Keep a thin-section ball bearing, 190 × 216 × 13 mm, from leaving its seat in an aluminium housing. The bearing's outer ring lies flush with the housing's face and is 4 mm thick radially. Inside it, a retaining ring of 99 mm radius turns with the axle and stands out past that face. The housing offers four M4 threads, 120 mm to either side of the axle and 30 mm above and below it. Cover posts, 10 mm across flats, stand at 130 and 48 mm. Below the axle, two drive motors reach past the housing's face, and their cases come within 117 mm of the axle's axis. The bearing pushes outward with 0.6 kN when the axle is tilted, and with about 4.8 kN in a hard landing. One is made a year.

A flat plate does this, so it is laser-cut from 5 mm stainless steel 304 and needs no other work than tumbling.

The bore has a radius of 104 mm. It covers the full 4 mm of the bearing's outer ring and stays 5 mm clear of the turning retaining ring. The rim is 114 mm in radius, which leaves 3 mm to the drive motors. A rounded rectangle of 254 × 76 mm adds an ear on each side for two screws, and ends about 7 mm short of the cover posts.

In the hard landing each ear takes 2.4 kN about 16 mm from its screws. Over 67 mm of width, with the holes taken off, that would be roughly 215 MPa in a 4 mm plate, about the yield of 304, with no margin. So the plate is 5 mm thick, which brings the ears to about 138 MPa, two thirds of the yield, and M4 × 12 screws still reach 7 mm into the housing. It also counts on the bearing's stiff ring to bring the load to the ears, as the rim between them is only 10 mm wide. The tilted landing therefore has to be tested.

CAD program (build123d, mm):

```python
"""Main retainer."""

from functools import cache
from typing import NamedTuple
from build123d import *

BARREL_BORE_R = 103
MAIN_RETAINER_T, RETAINER_R, RETAINER_SCREW = 5, 114, (120, 30)  # at 4 thick, a hard landing would bring the ears to yield
PITCHES = {3: 0.5, 4: 0.7, 5: 0.8, 6: 1, 8: 1.25, 10: 1.5}  # ISO metric coarse
CLEAR = {3: 3.4, 4: 4.5, 5: 5.5, 6: 6.6, 8: 9}
DOWN = (Align.CENTER, Align.CENTER, Align.MAX)


def pair(x, y):
    return [(-x, y), (x, y)]


def corners(x, y, middle=0):
    return pair(x, middle + y) + pair(x, middle - y)[::-1]


class Holes(NamedTuple):
    """Holes that enter a plane, raised by top, against its normal. kind: drill, tap or ream."""
    at: list
    d: float
    depth: float
    top: float = 0
    kind: str = "drill"
    blind: bool = False
    counterbore: tuple = ()
    countersink: float = 0
    plane: Plane = Plane.XY
    fine: float = 0

    @property
    def pitch(self):
        return self.fine or PITCHES[self.d]

    @property
    def core(self):
        """The drill that goes first."""
        return round(self.d - self.pitch + 0.01, 1) if self.kind == "tap" else round(self.d - (0.2 if self.d < 13 else 0.5), 1) if self.kind == "ream" else self.d

    @property
    def drilled(self):
        """The depth of that drill's full diameter."""
        return self.depth + self.blind * (2 * self.pitch if self.kind == "tap" else 0.6 if self.kind == "ream" else 0)


def drill(*patterns):
    """Cuts holes in the piece that is being built."""
    for h in patterns:
        with Locations(h.plane.offset(h.top)), Locations(*h.at):
            Cylinder(h.d / 2, h.depth, align=DOWN, mode=Mode.SUBTRACT)
            if h.drilled > h.depth:
                Cylinder(h.core / 2, h.drilled, align=DOWN, mode=Mode.SUBTRACT)
            if h.counterbore:
                Cylinder(h.counterbore[0] / 2, h.counterbore[1], align=DOWN, mode=Mode.SUBTRACT)
            if h.countersink:
                Cone(h.d / 2, h.countersink / 2, (h.countersink - h.d) / 2, align=DOWN, mode=Mode.SUBTRACT)


@cache
def make_main_retainer():
    with BuildPart() as retainer:
        with BuildSketch():
            Circle(RETAINER_R)
            RectangleRounded(2 * RETAINER_SCREW[0] + 14, 2 * RETAINER_SCREW[1] + 16, 7)
            Circle(BARREL_BORE_R + 1, mode=Mode.SUBTRACT)
        extrude(amount=MAIN_RETAINER_T)
        drill(Holes(corners(*RETAINER_SCREW), CLEAR[4], MAIN_RETAINER_T, MAIN_RETAINER_T))
    return retainer.part


result = make_main_retainer()
```
